Between a paint gallery and an injector tube we want a small, exchangeable resistance: 0.5 to 1 bar at 700 cc/min, for paint of 1.2 g/cc.

It lies at the bottom of a 14 mm blind bore. The flat floor, our zero, has a 4 mm hole in its middle. The injector's flat steel foot, 13.8 mm across with a 2.8 mm hole, stands 5 mm above it.

Both joints must be tight at 10 bar. The part also has to press the foot away from the floor with 25 N or more, so that the pieces in front of it stay on their stop. Waterborne paint, solvent and rinse water pass through. One per atomizer, 100 a year.

Sealing, pushing and throttling all fit in one disc of 13.8 x 5 mm, turned from acetal rod, which stands waterborne paint and costs little to exchange.

A 1.4 mm orifice runs through the middle. At 700 cc/min the paint passes at 7.6 m/s. With a discharge factor of 0.7 that takes 0.5 × 1,200 × (7.6 / 0.7)² = 0.7 bar, in the middle of the range.

Each face has a pocket, 7.1 mm across and 1.4 deep, for a 3.68 x 1.78 mm O-ring. The cord stands 0.38 mm proud, a squeeze of a fifth. The same two rings are the spring that pushes the foot forward. One lies behind the other, so together they push no harder than one. Squeezed by 0.38 / 1.78 = 0.213, a ring pushes with about π × 5.3 × 1.78 × (1.25 × 0.213^1.5 + 50 × 0.213^6) = 3.8 mm² times the rubber's modulus. Common rubber of 70 Shore A, at 5.5 MPa, gives only 21 N, short of the 25 N. So the rings must be of 90 Shore A: at 15 MPa or more they give 57 N, and still 28 N when half of that has relaxed. They seal outside both the 4 mm and the 2.8 mm hole. The pockets are 2% smaller than the rings, so the rings stay in while the disc is dropped down the bore. The disc is alike on both sides and can't go in wrong.

The part in build123d (millimetres):

```python
"""Restrictor."""

import math
from build123d import *

POINT = math.tan(math.radians(31))  # height of a 118 degree drill point, per mm of radius


def polar(r, angle, z=0.0):
    return (r * math.cos(math.radians(angle)), r * math.sin(math.radians(angle)), z)


def section(points):
    """Half a turned piece from (r, z) corners; a third number rounds the corner, or chamfers it if negative."""
    with BuildSketch(Plane.XZ) as sketch:
        Polygon(*[p[:2] for p in points], align=None)
        for r, z, size in (p for p in points if len(p) == 3):
            corner = sketch.vertices().sort_by_distance((r, z, 0))[0]
            fillet(corner, size) if size > 0 else chamfer(corner, -size)
    return sketch.sketch


def cutter(hole):
    """The room that a hole takes."""
    r = hole.d / 2
    mouth = hole.tap[0] / 2 if hole.tap else r
    points = [(0, 0), (hole.sink / 2, 0), (mouth, hole.sink / 2 - mouth)] if hole.sink else [(0, 0), (mouth, 0)]
    if hole.tap:
        points.append((mouth, hole.tap[2]))
    if hole.tap and hole.tap[2] < hole.depth:
        points += [(r, hole.tap[2]), (r, hole.depth)]
    elif not hole.tap:
        points.append((r, hole.depth))
    points.append((0, hole.depth + r * POINT * (hole.end == "point")))
    outline = Face(Wire.make_polygon([polar(x, 50, z) for x, z in points]))
    return Plane(hole.at, z_dir=hole.along) * Solid.revolve(outline, 360, Axis.Z)


def cutters(holes):
    return [cutter(hole) for hole in holes]


PORT_RING = 6.07
SMALL_RING = 3.68
POCKET_DEPTH = 1.4
POCKET_D = {PORT_RING: 9.45, SMALL_RING: 7.1}
HOLDER_R = 7
RESTRICTOR_H, ORIFICE_D, SEAL_POCKET_R = 5, 1.4, POCKET_D[SMALL_RING] / 2
RESTRICTOR = [
    (SEAL_POCKET_R, 0), (HOLDER_R - 0.1, 0, -0.5), (HOLDER_R - 0.1, RESTRICTOR_H, -0.5), (SEAL_POCKET_R, RESTRICTOR_H), (SEAL_POCKET_R, RESTRICTOR_H - POCKET_DEPTH),
    (ORIFICE_D / 2, RESTRICTOR_H - POCKET_DEPTH), (ORIFICE_D / 2, POCKET_DEPTH), (SEAL_POCKET_R, POCKET_DEPTH),
]
profile = RESTRICTOR
holes = ()

with BuildPart() as piece:
    revolve(section(profile), Axis.Z)
    if holes:
        add(cutters(holes), mode=Mode.SUBTRACT)

result = piece.part
```
